A crossbar turns in open-topped beds and swings both contact arms of a 1000 V DC breaker. The mechanism's frame holds it down in the first pole. In the second pole nothing does yet, and that is this part's job.

Datum, in mm: the bar's axis at the middle of the wall between the poles; y toward the front cover, z into the second pole. The 12 mm journals lie in the wall's slot at z 0 and at z 31 to 34. Between them a block, z 5 to 31, turns and stays below y 15.

The wall is 2.4 thick at y 46. Its slot is 13.2 wide there, narrows by 0.5° a side toward the axis, and must be closed between the poles. The outer wall is at z 34.8, with the same draft. The front cover's rim comes down to y 46. Beside the slot, live steel comes to z −2.4.

Closed contacts lift the bar with 18 N at z 18; faults add to that. 30,000 a year.

The front cover already sits right above the bar, so I let it do the holding. The keeper is a U with two legs and a 3 mm back. Lift from the bar runs up the legs into the cover, about 9 N in each, and no screws are needed.

Each leg ends in a hollow of 12.3 mm diameter that caps a journal. The inner leg is 3.6 mm thick and 12.8 wide at the top. It stands in the wall's slot, with 0.2 mm on each side and the same 0.5° draft as the slot. Alone it doesn't close the slot: it ends at y 4, and below that it leaves a hole 4 mm high and up to 1.8 mm wide between the poles on each side of the journal. So this leg has a flange on the second pole's side, 17 mm wide and from z 1.4 to z 4 at the top, that reaches down to y 0, with the same draft and hollow. It overlaps the wall by 1.9 mm on each side of the slot, 0.2 mm off the wall's face, and stays more than 1 mm clear of the turning block. The outer leg fits between the turning block and the case's side.

The back ends 0.1 mm below the cover. The legs are about 42 mm long, so a plastic that swells with moisture could use up that gap. Glass-filled PBT takes up little, and it insulates between the poles. It is injection moulded along the legs, parted and gated at the back.

CAD program (CadQuery, mm):

```python
"""Crossbar keeper. Under the cover, its legs cap the journals on both sides of the second pole; one stands in the centre wall's slot, and its flange shuts the slot down to the axis."""

import cadquery as cq

WIDTH = 77
SEAM = 78
DRAFT, GAP = 0.5, 0.2
POLE = 18
CHAMBER_W = 33.6
CROSSBAR = cq.Vector(-12, 32)
PLAY = 0.1
JOURNAL_D = 12
BLOCK_W = 26


def to_rear(y):
    """Plan at depth y, (X, Z), facing the rear."""
    return cq.Workplane("XZ", origin=(0, y, 0))


top, inner, outer = SEAM - CROSSBAR.y - PLAY, POLE - CHAMBER_W / 2, POLE + CHAMBER_W / 2 - GAP

keeper = to_rear(top).center(0, (inner + GAP + outer) / 2).rect(JOURNAL_D + 5, outer - inner - GAP).extrude(3, taper=DRAFT)
for z0, z1 in ((-inner, inner + 1.2), (POLE + BLOCK_W / 2 + GAP, outer)):
    leg = to_rear(top).center(0, (z0 + z1) / 2).rect(JOURNAL_D + 0.8, z1 - z0).extrude(top - 4, taper=DRAFT)
    keeper = keeper.union(leg)
# the inner leg's flange overlaps the wall beside the slot, down to the axis
flange = to_rear(top).center(0, (inner + GAP + 4) / 2).rect(JOURNAL_D + 5, 4 - inner - GAP).extrude(top, taper=DRAFT)
keeper = keeper.union(flange)

journal = cq.Workplane("XY").circle(JOURNAL_D / 2 + 0.15).extrude(WIDTH / 2, both=True)
result = keeper.cut(journal)
```
